- Job: a diagonal that stops a cabinet frame racking fore and aft, one on each side.
- It joins two M6 studs on the inner faces of a front and a rear post. The second stud lies 466 mm behind the first, and 295 mm above it on the right side, 295 mm below it on the left. Both faces are in one plane, and each stud stands 10 mm out of its face.
- One of the two braces goes in when both posts already stand, past pipework. It can be put on one stud and then swung to the other, but not pushed straight onto both.
- Load: 570 N along the line between the studs, pulling or pushing. This comes from 70 kg at the frame's top under 1 g.
- Dry indoor air.
- 3,000 a year.

The push decides the thickness. The studs are √(466² + 295²) = 552 mm apart. A steel strip 30 wide and 4 thick, taken as hinged at both ends, buckles at π² × 210,000 × 160 / 552² = 1,090 N. At 3 mm it would buckle at 460 N, below the load. Four millimetres also leave 6 mm of stud for a 5.2 mm nut.

One end has a plain 6.6 mm hole. At the other the hole runs out to the long edge as a slot, so the brace hangs on one stud, swings and hooks onto the second. The slot opens across the brace, so pull and push still bear on solid metal. Beside the slot 11.7 mm of width remain; with the offset pull they see about 70 MPa.

The piece is flat with round ends: cut by laser from DC01 and powder coated, with no fold and no tool.

CAD program (build123d, mm):

```python
"""Brace. A diagonal inside the posts' flanges; it keeps the frame from racking fore and aft. It swings about its front stud and hooks over the rear one"""

from build123d import *

X = Vector(1, 0, 0)
Z = Vector(0, 0, 1)
ON = (Align.CENTER, Align.CENTER, Align.MIN)
CLEAR = {3: 3.4, 4: 4.5, 5: 5.5, 6: 6.6, 8: 9, 10: 11}  # clearance holes
WIDTH = 495
COVER_WALL = 3.5
FRAME_X = WIDTH / 2 - COVER_WALL
BRACE_W, BRACE_T, BRACE_FRONT, BRACE_REAR = 30, 4, Vector(FRAME_X, -218, -180), Vector(FRAME_X, 248, 115)  # the right one's studs, heights from the posts' middle; the left one slopes the other way


def along(point, way=Z, across=None):
    """A place whose z axis points along way; on upright faces its y axis points up."""
    way = Vector(way)
    return Location(Plane(Vector(point), across or (X if abs(way.Z) > 0.999 else Z.cross(way)), way))


def boss(points, way, d, length, mode=Mode.ADD):
    with Locations(*[along(point, way) for point in points]):
        Cylinder(d / 2, length, align=ON, mode=mode)


def drill(points, way, d, depth):
    boss(points, way, d, depth, Mode.SUBTRACT)


def row(middle, pitch, count):
    return [middle + (k - (count - 1) / 2) * pitch for k in range(count)]


apart = (BRACE_REAR - BRACE_FRONT).length
with BuildPart() as brace:
    with BuildSketch():
        SlotCenterToCenter(apart, BRACE_W)
        with Locations((apart / 2, BRACE_W / 2)):
            Rectangle(CLEAR[6], BRACE_W, mode=Mode.SUBTRACT)
    extrude(amount=BRACE_T)
    drill([X * x for x in row(0, apart, 2)], Z, CLEAR[6], BRACE_T)

result = brace.part
```
